Top cover for a steering servo, 200,000 a year. Millimetres; x, y from the case's centre, z up from the rim.

- Case below: 28 x 13; edge ribs 0.5 high, 0.55 inset, to x ±9.7, y ±2.3; dowels 2.4 x 1.3 high at (-12.35, -4.8) and (12.35, 4.8).
- Case screws: 1.4, thread-forming, at ±12.35, ±4.8, reaching z 4.6.
- Wheels at x 0.3: 11.74 across to z 1.0, 11.1 across to 4.8, pinion 4.5 across to 8.7.
- Motor pinion, x 7: 2.5, to z 1.4; its shaft 1.0, to z 1.8.
- Wheels at x -6.7: 11.65 to 2.9, 11.1 to 8.6.
- Output bush, x -6.7: 7 x 1.8 long, z 9.0 to 10.8; 94 N sideways, plus upward pulls. The output's 5.97 journal runs in it; the 5.9 spline above the journal stands out of the cover.
- Gear pin, x 0.3: 1.17, tip z 10.2; 50 N sideways.
- Stop pin: 0.8, radius 4 round the output, tip z 9.9, neutral 149 degrees from +x; stop it at ±100 degrees against 80 N.
- Chassis: two M2 screws at x ±16.5.

Dusty, dry use.

The stop decides the material. The pin presses on 0.8 x 0.9 mm, so 80 N makes 111 MPa: too much for plain nylon, and still a point to test in PA6-GF30. The pin runs in a groove round the bush, and the plastic left standing in its way is the stop lug, moulded in one with the cover.

The bush's seat is 6.92 mm, 0.08 mm tight, and ends on a lip that takes pulls. The gear pin enters a blind 1.18 mm socket, so no dust gets in there.

The room steps in over each wheel, about 0.2 mm clear of its tooth tips, and towers rise only over the output and the pin. A 13 mm width would leave the side walls about 0.4 mm thick beside the widest wheel; the sides bulge to 13.4 mm, which makes them 0.6 mm so that they fill.

The ears are 2 mm thick and 37 mm over all, with 2.2 mm holes slotted to the end. The screws form their thread in 1.2 mm holes, 5.2 mm deep.

CAD program (build123d, mm):

```python
"""Top cover. Built on its rim, with a slotted mounting ear at each end."""

from math import asin, cos, radians, sin, tan
from typing import NamedTuple
from build123d import *

CASE_L, CASE_W, CASE_H, CORNER_R = 28, 13, 30, 0.7
DECK_Z = 19.2
DRAFT = 0.5
WALL = 1.0
SCREW_X, SCREW_Y, SCREW_HOLE = 12.35, 4.8, 1.75
COLUMN_R = 1.65  # round each screw
DOWEL_D, DOWEL_BORE, DOWEL_H = 2.4, 1.6, 1.3
RIB_INSET = 0.55
RIB_H = 0.5
RIB_END_X = 9.7
RIB_END_Y = 2.3
INNER_R = 0.3
LEAD_IN, THIN_LEAD_IN = 0.3, 0.2  # the smaller one stands on both parts of a fit whose walls are thin
BUSH_PRESS = 0.08
PIN_PRESS = 0.01  # here a clearance: the socket is this much wider than the gear pin
RUN = 0.03
SLIP = 0.1
END_PLAY = 0.05  # between two gears of a stack
STACK_GAP = 0.2  # where a stack of parts ends at a cover
OUTPUT_X = -6.7
CENTRES = 7.0
PIN_X = OUTPUT_X + CENTRES


class Gear(NamedTuple):
    """Involute teeth, and the heights of their two faces above the case's foot; the cover's rim, z = 0 here, is at DECK_Z."""

    module: float
    teeth: int
    shift: float
    low: float
    high: float
    thinning: float = 0.06  # of a module, for backlash
    pressure_angle: float = 20

    @property
    def tip_d(self):
        return self.module * (self.teeth + 2 + 2 * self.shift)

    @property
    def root_d(self):
        return self.module * (self.teeth - 2.5 + 2 * self.shift)

    @property
    def width(self):
        return self.high - self.low

    @property
    def backlash(self):
        return self.thinning * self.module


CLOSE = 0.03
FIRST_WHEEL = Gear(0.2, 58, -0.65, 19.4, 20.2)
SECOND_WHEEL = Gear(0.25, 45, -0.2, 20.9, 22.1)
THIRD_WHEEL = Gear(0.35, 30, -0.15, 22.3, 24.0, CLOSE)
OUTPUT_WHEEL = Gear(0.4, 26, -0.15, 24.8, 27.8, CLOSE)
THIRD_PINION = Gear(OUTPUT_WHEEL.module, 9, 0.15, THIRD_WHEEL.high, 27.9, CLOSE)
PIN_BORE = 1.2
PIN_TOP = 29.4
PIN_CHAMFER = 0.15
PIN_D = PIN_BORE - RUN
SHOULDER_H = 0.2
STOP_TRAVEL = 100
STOP_PIN_D = 0.8
STOP_R = 4
STOP_TOOTH = 11
STOP_PIN_H = 1.3  # above the gear's face
STOP_ANGLE = STOP_TOOTH * 360 / OUTPUT_WHEEL.teeth
OUTPUT_TURN = -3  # of the output gear's first tooth, at neutral
COVER_H = CASE_H - DECK_Z
COVER_BODY_H, GEAR_GAP = 6.2, 0.2
TOWER_D, PIN_TOWER_D = 13.2, 6.8
BULGE_L, BULGE_W = 21.4, 13.4  # the sides bulge over wheels and ribs, so that their walls fill
COLLAR_D, COLLAR_H, COLLAR_BORE = 9, 0.4, 6.3
EAR_SPAN, EAR_PITCH, EAR_W, EAR_T, EAR_R, EAR_HOLE, EAR_SLOT = 37, 33, 9, 2, 3.5, 2.2, 1.2
BUSH_D, BUSH_L = 7, 1.8
BUSH_Z = OUTPUT_WHEEL.high + SHOULDER_H + STACK_GAP - DECK_Z
CEILING_Z = OUTPUT_WHEEL.high + STACK_GAP + 2 * END_PLAY - DECK_Z  # clears the output gear when it is pulled against the bush
DOWEL_FIT = 0.05
PILOT_D, PILOT_L = 1.2, 5.2
CORNERS = [(sx, sy) for sx in (-1, 1) for sy in (-1, 1)]
SCREWS = [(sx * SCREW_X, sy * SCREW_Y) for sx, sy in CORNERS]
DOWELS = [(-SCREW_X, -SCREW_Y), (SCREW_X, SCREW_Y)]
UP = (Align.CENTER, Align.CENTER, Align.MIN)


def level(z):
    return Plane.XY.offset(z)


def underside(x, y, z):
    """The place of a hole that runs upward."""
    return Location((x, y, z), (180, 0, 0))


def drafted(outline, start, end):
    """The outline drawn from one height to another, narrowing by the draft as it goes."""
    way = (0, 0, 1 if end > start else -1)
    with BuildPart(mode=Mode.PRIVATE) as prism:
        extrude(level(start) * outline, abs(end - start), dir=way)
        draft(prism.faces().filter_by(Plane.XY, reverse=True), Plane((0, 0, start), z_dir=way), DRAFT)
    return prism.part


def disc(diameter, x=0.0):
    with BuildSketch(mode=Mode.PRIVATE) as outline:
        with Locations((x, 0)):
            Circle(diameter / 2)
    return outline.sketch


def rounded(length, width, radius):
    with BuildSketch(mode=Mode.PRIVATE) as outline:
        RectangleRounded(length, width, radius)
    return outline.sketch


def case_outline(grow=0.0):
    """The case seen from above, grown on every side."""
    return rounded(CASE_L + 2 * grow, CASE_W + 2 * grow, max(CORNER_R + grow, 0.2))


def room_outline(grow=0.0, columns=CORNERS):
    """The room inside the walls, between the screw columns. In a corner without a column it takes in the screw's way."""
    half_l, half_w = CASE_L / 2 - WALL + grow, CASE_W / 2 - WALL + grow
    with BuildSketch(mode=Mode.PRIVATE) as outline:
        Rectangle(2 * half_l, 2 * half_w)
        with Locations(*[(sx * (SCREW_X + COLUMN_R), sy * (SCREW_Y + COLUMN_R)) for sx, sy in columns]):
            RectangleRounded(4 * COLUMN_R - 2 * grow, 4 * COLUMN_R - 2 * grow, COLUMN_R - grow, mode=Mode.SUBTRACT)
        fillet([v for v in outline.vertices() if (abs(v.X) > half_l - INNER_R) != (abs(v.Y) > half_w - INNER_R)], INNER_R)
        for place, corner in zip(SCREWS, CORNERS):
            if corner not in columns:
                with Locations(place):
                    Circle(SCREW_HOLE / 2 + grow)
    return outline.sketch


def opening(place, axis_x, width):
    """A slot from a corner's hole toward an axis, where the web between them would be too thin to fill."""
    with BuildSketch(mode=Mode.PRIVATE) as outline:
        SlotCenterPoint(Vector(axis_x, 0) * 0.2 + Vector(place) * 0.8, place, width)
    return outline.sketch


def top_cover_body():
    """The top cover before it is hollowed, without its ears."""
    with BuildPart(mode=Mode.PRIVATE) as body:
        add([drafted(outline, 0, COVER_BODY_H) for outline in (case_outline(), rounded(BULGE_L, BULGE_W, CORNER_R))])
        for diameter, x in ((TOWER_D, OUTPUT_X), (PIN_TOWER_D, PIN_X)):
            with BuildPart():
                add(drafted(disc(diameter, x), COVER_BODY_H, COVER_H))
                chamfer(edges().sort_by(Axis.Z)[-1], LEAD_IN)
        with Locations((OUTPUT_X, 0, COVER_H)):
            Cone(COLLAR_D / 2 + COLLAR_H, COLLAR_D / 2, COLLAR_H, align=UP)
    return body.part


def stop_groove():
    """The stop pin's way round the bush: a disc less the lug whose two flanks stop the pin."""
    reach = STOP_R + STOP_PIN_D / 2 + GEAR_GAP
    flank = radians(STOP_TRAVEL) + asin(STOP_PIN_D / 2 / STOP_R)
    x, y = 2 * reach * cos(flank), 2 * reach * sin(flank)
    with BuildSketch(mode=Mode.PRIVATE) as outline:
        Circle(reach)
        Polygon((0, 0), (x, y), (-2 * reach, 0), (x, -y), align=None, mode=Mode.SUBTRACT)
    return Location((OUTPUT_X, 0), OUTPUT_TURN + STOP_ANGLE) * outline.sketch


pinion_top = THIRD_PINION.high + STACK_GAP
with BuildPart() as cover:
    add(top_cover_body())
    with BuildSketch():
        RectangleRounded(EAR_SPAN, EAR_W, EAR_R)
        with GridLocations(EAR_PITCH, 0, 2, 1):
            Circle(EAR_HOLE / 2, mode=Mode.SUBTRACT)
        with GridLocations(EAR_SPAN, 0, 2, 1):
            Rectangle(EAR_SPAN - EAR_PITCH, EAR_SLOT, mode=Mode.SUBTRACT)
    extrude(amount=EAR_T)
    # The room for the train steps in over each wheel.
    add(drafted(room_outline(), 0, THIRD_WHEEL.high + 2 * GEAR_GAP - DECK_Z), mode=Mode.SUBTRACT)
    for x, gear, top in (
        (PIN_X, FIRST_WHEEL, FIRST_WHEEL.high + 2 * GEAR_GAP),
        (OUTPUT_X, SECOND_WHEEL, SECOND_WHEEL.high + 2 * GEAR_GAP),
        (PIN_X, THIRD_WHEEL, THIRD_WHEEL.high + 2 * GEAR_GAP),
        (OUTPUT_X, OUTPUT_WHEEL, DECK_Z + CEILING_Z),
        (PIN_X, THIRD_PINION, pinion_top),
    ):
        gap = GEAR_GAP + (gear.high - DECK_Z) * tan(radians(DRAFT))
        add(drafted(disc(gear.tip_d + 2 * gap, x), 0, top - DECK_Z), mode=Mode.SUBTRACT)
    with BuildSketch():  # rebate for the deck's ribs
        add(case_outline(SLIP - RIB_INSET))
        with Locations(*[(sx * (RIB_END_X + SLIP + CASE_L / 2), sy * (RIB_END_Y + SLIP + CASE_W / 2)) for sx, sy in CORNERS]):
            Rectangle(CASE_L, CASE_W, mode=Mode.SUBTRACT)
    extrude(amount=RIB_H + STACK_GAP, mode=Mode.SUBTRACT)
    # The bush's seat ends on a lip; the stop pin runs in a groove beside it; the gear pin's socket is blind.
    with Locations(underside(OUTPUT_X, 0, CEILING_Z)):
        CounterSinkHole((BUSH_D - BUSH_PRESS) / 2, BUSH_D / 2 + THIN_LEAD_IN, BUSH_Z + BUSH_L - CEILING_Z, 90)
        Hole(COLLAR_BORE / 2)
    extrude(level(CEILING_Z) * stop_groove(), STOP_PIN_H, dir=(0, 0, 1), mode=Mode.SUBTRACT)
    with Locations(underside(PIN_X, 0, pinion_top - DECK_Z)):
        CounterSinkHole((PIN_D + PIN_PRESS) / 2, PIN_D / 2 + PIN_CHAMFER, PIN_TOP + STACK_GAP - pinion_top, 90)
    with Locations(*[underside(x, y, 0) for x, y in SCREWS]):
        CounterSinkHole(PILOT_D / 2, SCREW_HOLE / 2, PILOT_L, 90)
    with Locations(*[underside(x, y, 0) for x, y in DOWELS]):
        CounterSinkHole((DOWEL_D + DOWEL_FIT) / 2, DOWEL_D / 2 + THIN_LEAD_IN, DOWEL_H + STACK_GAP, 90)
    extrude(opening(DOWELS[0], OUTPUT_X, DOWEL_BORE), DOWEL_H + STACK_GAP, dir=(0, 0, 1), mode=Mode.SUBTRACT)

result = cover.part
```
